- Guides a motor's internal leads past its brake to three sockets. Datum: rear shield's face z = 0, shaft axis, carrier on +y, z rearward.
- Shield: window just before z = 0, at its narrowest 38.2 mm wide and out to radius 36.7.
- Brake: radius 32 to z = 30; behind it an armature of radius 27 spins, to z = 33.3.
- Housing: wall at z = 37.5 to 41.5 with an opening 38.2 wide, radius 27.7 to 37.6; outer wall at radius 39.
- Leads: three phases 1.8 mm thick, two sensor leads 1.2, both through the window; two brake leads 1.3, from a 5 mm grommet that stands out to radius 35.2 at x = 11, z = 18 to 23. The circuits stay apart.
- Sockets: 9.8 × 4.6, 6.8 × 4.6 and 5.5 × 3.6 mm, centred at (−0.8, 34.2), (10.2, 31.9) and (−14.5, 31). Their ribs straddle a 2 mm plate at z = 40.5.
- About 110 °C; 10,000 a year.

A loose lead would touch the armature, so the carrier puts a floor under all of them. The floor is 1 mm thick, follows the brake 0.2 mm clear of it, and runs to z = 34.6, past the armature.

Ribs divide it into channels for sensor, phases and brake. A nose at the front and a bridge at z = 24 to 27 hold the leads down, with 2.2 mm of height for the 1.8 mm phase leads. A hatch before the bridge lets the brake's own leads in. Under the bridge and at the hatch the floor is open, but there the brake's body lies below, which stands still.

PA6-GF30 suits the heat. The mould opens along y: the core reaches up under nose and bridge, and the cavity comes down between them, so no slide is needed.

The nose lines the shield's window for 4.5 mm, and the side walls and the sensor's rib, which stand 1.4 mm higher behind it, stop on the shield. Ears 42.6 mm wide stop on the housing wall with 0.2 mm to spare. The carrier is captive and needs no screws. Three notches in the head take the sockets from outside.

CAD program (CadQuery, mm):

```python
"""Lead carrier. Its nose lines the rear shield's window, its floor keeps the leads off brake and armature, and nose and bridge hold them down.

Sensor, phases and brake have a channel each. The head passes through the housing's inner wall, and the carrier is captive between that wall and the shield."""

import math
import cadquery as cq

FRONT_L = 49.5
MIDDLE_L = 60
REAR_L = 20
REAR_AT = FRONT_L + MIDDLE_L
HOUSING_AT = REAR_AT + REAR_L
LEAD_IN, BREAK = 0.5, 0.3  # chamfers
PILOT_L = 6
BRAKE_D = 64
BRAKE_AT = HOUSING_AT + PILOT_L
BULKHEAD_AT = 173
CARRIER_X = 18.7
MOTOR_PAIR, BRAKE_PAIR = (3, 3, 9.8, 4.6, 14, 6), (2, 3, 6.8, 4.6, 14, 6)
SENSOR_PAIR = (2, 2, 5.5, 3.6, 12, 5)
SOCKET_SPOTS = {MOTOR_PAIR: (-0.8, 34.2), BRAKE_PAIR: (10.2, 31.9), SENSOR_PAIR: (-14.5, 31)}  # on the carrier
HEAD_Z = 40.5
HEAD_T = 2


def section(corners):
    """A round piece, revolved about z from its half section through corners (r, z)."""
    return cq.Workplane("XZ").polyline(corners).close().revolve(360, (0, 0, 0), (0, 1, 0))


CARRIER_Y, CARRIER_T, CARRIER_WALL = (26, 38), 1, 0.8  # lowest and highest y; thickness of floor and nose; walls at their top
FLOOR_R, BRIDGE_R, RIM_R, HEAD_R = BRAKE_D / 2 + 0.2, 35.4, 37.8, (29, 37.2)
NOSE_L, BRIDGE_Z, FLOOR_END, OVERLAP = 4.5, (24, 27), 35, 0.3  # the floor reaches past the armature
SENSOR_RIB, BRAKE_RIB, BRAKE_HATCH = -11.8, 5.1, (7, 15.8, 11, BRIDGE_Z[0] - 0.1)  # ribs between the circuits; opening for the brake's leads
EAR_X, EAR_T, EAR_END = 21.3, 1.8, BULKHEAD_AT - BRAKE_AT - 0.2  # the ears stop on the housing's inner wall


def prism(patches, start, end, draft):
    """Drafted prisms over patches (x0, x1, z0, z1), from y = start to y = end."""
    narrowing = 2 * abs(end - start) * math.tan(math.radians(draft))
    prisms = cq.Workplane("XY")
    for x0, x1, z0, z1 in patches:
        prisms = prisms.union(
            cq.Workplane("XZ", origin=((x0 + x1) / 2, start, (z0 + z1) / 2))
            .rect(x1 - x0, z1 - z0)
            .workplane(offset=start - end)
            .rect(x1 - x0 - narrowing, z1 - z0 - narrowing)
            .loft()
        )
    return prisms


def channels(ribs, z0, z1, wall=CARRIER_WALL):
    """The patches between the side walls and the ribs."""
    middles = [CARRIER_WALL / 2 - CARRIER_X, *ribs, CARRIER_X - CARRIER_WALL / 2]
    return [(a + wall / 2, b - wall / 2, z0, z1) for a, b in zip(middles, middles[1:])]


def carrier_underside():
    """The room inside the carrier, which reaches up under its nose and its bridge."""
    far, thicker = 2 * HEAD_Z, CARRIER_WALL + 0.6
    patches = (channels([SENSOR_RIB], -NOSE_L - 1, OVERLAP, thicker)
               + channels([SENSOR_RIB, BRAKE_RIB], BRIDGE_Z[0] - 2 * OVERLAP, BRIDGE_Z[1] + 2 * OVERLAP, thicker))
    return (
        prism(patches, CARRIER_Y[0] - 1, CARRIER_Y[1], 1.5)
        .intersect(cq.Workplane("XY").cylinder(2 * far, BRIDGE_R))
        .union(section([(0, -far), (FLOOR_R, -far), (FLOOR_R, FLOOR_END), (HEAD_R[0], FLOOR_END), (HEAD_R[0], far), (0, far)]))
    )


(low, high), end, nose = CARRIER_Y, HEAD_Z + HEAD_T, BRIDGE_R + CARRIER_T
carrier = (
    prism([(-CARRIER_X, CARRIER_X, -NOSE_L, end + 0.1)], low, high, 1)
    .union(prism([(-EAR_X, EAR_X, EAR_END - EAR_T, EAR_END)], low, high, 1))
    .intersect(section([(0, -NOSE_L), (nose - BREAK, -NOSE_L), (nose, 1 - NOSE_L), (nose, 0), (RIM_R, 0), (RIM_R, FLOOR_END - 2), (HEAD_R[1], FLOOR_END),
                        (HEAD_R[1], end - 1), (HEAD_R[1] - LEAD_IN, end + 1), (0, end + 1)]))
)
troughs = prism(
    channels([SENSOR_RIB], -OVERLAP, BRIDGE_Z[0]) + channels([SENSOR_RIB, BRAKE_RIB], BRIDGE_Z[1], FLOOR_END + 1), high, low, 1.5
).cut(cq.Workplane("XY").cylinder(2 * end, FLOOR_R + CARRIER_T))
carrier = (
    carrier.cut(troughs)
    .cut(prism([BRAKE_HATCH, *channels([], FLOOR_END - 0.5, HEAD_Z - 0.1)], high, low - 1, 1))
    .cut(carrier_underside())
)
for (_, _, width, thick, _, _), (x, y) in SOCKET_SPOTS.items():
    carrier = carrier.cut(prism([(x - width / 2 - 0.1, x + width / 2 + 0.1, HEAD_Z - 1, end + 1)], y - thick / 2, high, -1))

result = carrier
```
